Wanted: a round control for moving through the printer's menus, with four directions and a separate middle button; 1,500 a year.

It works five push switches, one at the centre and four at 10 mm from it, left, right, up and down. With the back of the bezel as z = 0, the switch tops are at z = -1.5, the board at -6.5 and the panel's front at +3. The opening is 30.6 mm across.

Two round bosses, 5.8 mm across near the board, run from bezel to board. They stand 14 mm left of the centre, 20 mm above and 20 mm below it. Behind the bezel there is room for 20 mm to the left, 17.5 mm to the right and 25 mm up and down.

The control must return by itself, and pressing the middle must not press a direction. Fingers will be inky.

A round part can turn in its opening, and then its plungers miss the switches. That, and keeping the middle separate, decides the shape.

I mould it in one piece of silicone. The 30 mm ring and the middle button each hang on a web 0.5 mm thick: 1.3 mm wide outside the ring and 1.5 mm wide between ring and button. The inner web is wider and shorter round, so it is the softer one: the middle goes down while the ring moves far less. The ring's top dips 0.6 mm towards the middle, so a finger finds the button.

An outer skirt, 34.6 mm across, stands on the board and is held down by the bezel. Two ears, 1 mm thick, reach from its foot to the bosses, with 6.1 mm holes that drop over them. They fix both position and angle.

Five tapered plungers, at the centre and at 10 mm, end at z = -1.3. That is 0.2 mm above the switches, so none is pressed at rest.

The part in CadQuery (millimetres):

```python
"""Cursor pad. A ring and a middle button, each on its own thin web."""

import math

import cadquery as cq

KEY_DEEP = 6.5
KEY_RISE = 4.5
PAD_D = 30
PAD_X = -71
KEY_WEB, WEB_SPAN, SKIRT_T, PLUNGER_L, CURSOR = 0.5, 1.3, 1, 1.3, 10  # each plunger ends 0.2 above its 5 mm switch
PANEL_SCREWS = [(x, y) for x in (-85, -20, 72) for y in (-20, 20)]


def turned(points):
    """Revolves an outline of (radius, z) about z."""
    return cq.Workplane("XZ").polyline(points).close().revolve(360, (0, 0, 0), (0, 1, 0))


def plungers(points):
    cone = cq.Solid.makeCone(1.6, 1.8, PLUNGER_L)
    return (
        cq.Workplane("XY", origin=(0, 0, -PLUNGER_L))
        .pushPoints(points)
        .eachpoint(lambda loc: cone.moved(loc), True)
    )


r, skirt = PAD_D / 2, PAD_D / 2 + WEB_SPAN
ears = [(x - PAD_X, y) for x, y in PANEL_SCREWS[:2]]

pad = turned([
    (0, -KEY_WEB), (skirt - 0.1, -KEY_WEB), (skirt, -KEY_DEEP), (skirt + SKIRT_T, -KEY_DEEP),
    (skirt + SKIRT_T, 0), (r, 0), (r - 0.1, KEY_RISE - 0.8), (r - 1, KEY_RISE),
    (7.5, KEY_RISE - 0.6), (7.2, 0), (5.7, 0), (5.5, KEY_RISE), (0, KEY_RISE),
])
for plunger in plungers([(0, 0), (-CURSOR, 0), (CURSOR, 0), (0, -CURSOR), (0, CURSOR)]).vals():
    pad = pad.union(cq.Workplane(obj=plunger))

# two ears on the bezel's bosses keep the plungers over their switches
base = cq.Workplane("XY", origin=(0, 0, -KEY_DEEP))
inside = base.circle(skirt + SKIRT_T / 2).extrude(SKIRT_T)
for x, y in ears:
    ear = (
        base.center(x / 2, y / 2)
        .slot2D(math.hypot(x, y) + 9, 9, math.degrees(math.atan2(y, x)))
        .extrude(SKIRT_T)
        .cut(inside)
    )
    pad = pad.union(ear)
pad = pad.cut(base.pushPoints(ears).circle(6.1 / 2).extrude(KEY_DEEP))

result = pad
```
